- Two of these, side by side, carry the hook's pull in a plate clamp from a sliding pin to the tail of a cam; 6,000 a year.
- Datum: the sliding pin, (0, 0), 13.85 mm in diameter. The tail pin's end, 11.85 mm, is at (105, 0).
- Room for each link: from 9.5 to 15 mm off the clamp's middle plane. An eye and the cam lie inside, a fixed wall outside.
- Pull: 6 kN per link, 12 kN at proof.
- A 4 mm spring pin at (96, 18) ties the two links together and anchors a spring of up to 143 N.
- A lock lever has catches 6 mm deep with a 3 mm hollow corner. They must hook on to the links near (95, 30) and hold the jaw open under the clamp's own weight.

All the work is in one plane, so the link is a flat profile, cut from 5 mm sheet. That leaves 0.5 mm to the wall. With no bends or steps, one shape serves both sides.

Round the 14 and 12 mm bores the bosses leave 6 mm of metal on each side: 6,000 / (2 × 6 × 5) = 100 MPa. The weakest place is the neck near the sliding pin, 13.5 mm wide and centred 2.25 mm off the line of pull. Tension of 89 MPa and bending of 89 MPa add up to about 180, or 360 at proof. I choose 42CrMo4, hardened, which also keeps the bores and the nose from wearing.

An ear holds the spring pin in a 4 mm press-fit hole with at least 2.9 mm of metal round it. Above it stands a nose with a 2 mm radius. The catch bears on the nose's flank toward the sliding pin, which runs down into a 10 mm hollow. With the jaw open the links stand at 35° to the sliding pin's path. That makes this flank an undercut, so that the clamp's weight draws the lever's catch in.

The part in OpenSCAD (millimetres):

```openscad
// Link.

$fn = 96;

LINK = 105;
LINK_T = 5;
LINK_BOSS_R = 12;
NECK_X = 20;
NECK_Y = 19;
NECK_R = 10;
EAR = [96, 18];
NOSE = [95, 29];  // undercut, so that the clamp's weight draws the catch in
NOSE_R = 2;
// [x, y, radius], counterclockwise; a negative radius is a hollow
LINK_ARCS = [
    [0, 0, LINK_BOSS_R + 1],
    [NECK_X, -NECK_Y, -NECK_R],
    [LINK - NECK_X, -NECK_Y, -NECK_R],
    [LINK, 0, LINK_BOSS_R],
    [104, 26.5, -6],
    [NOSE[0], NOSE[1], NOSE_R],
    [81, NECK_Y, -NECK_R],
    [22, 14.5, -NECK_R]
];
PIN_D = 12;
SLIDE_BORE = 14;
ROLL_PIN = 4;

function centre(arc) = [arc[0], arc[1]];

function bearing(start, end) = atan2(end[1] - start[1], end[0] - start[0]);

// Direction of the outward normal of the tangent from arc a to arc b.
function normal(a, b) = bearing(a, b) - acos((a[2] - b[2]) / norm(centre(b) - centre(a)));

// Angle from start to end, counterclockwise for turn = 1 and clockwise for turn = -1.
function sweep(start, end, turn) = turn * ((turn * (end - start) % 360 + 360) % 360);

function arc_points(arc, start, angle) =
    let (steps = max(1, ceil($fn * abs(angle) / 360)))
    [for (k = [0 : steps])
        let (a = start + angle * k / steps)
        centre(arc) + arc[2] * [cos(a), sin(a)]];

module outline(arcs) {
    n = len(arcs);
    normals = [for (i = [0 : n - 1]) normal(arcs[i], arcs[(i + 1) % n])];
    polygon([
        for (i = [0 : n - 1])
            let (start = normals[(i + n - 1) % n])
            each arc_points(arcs[i], start, sweep(start, normals[i], sign(arcs[i][2])))
    ]);
}

module link() {
    linear_extrude(LINK_T, center = true)
        difference() {
            outline(LINK_ARCS);
            for (hole = [[[0, 0], SLIDE_BORE], [[LINK, 0], PIN_D], [EAR, ROLL_PIN]])
                translate(hole[0])
                    circle(d = hole[1]);
        }
}

link();
```
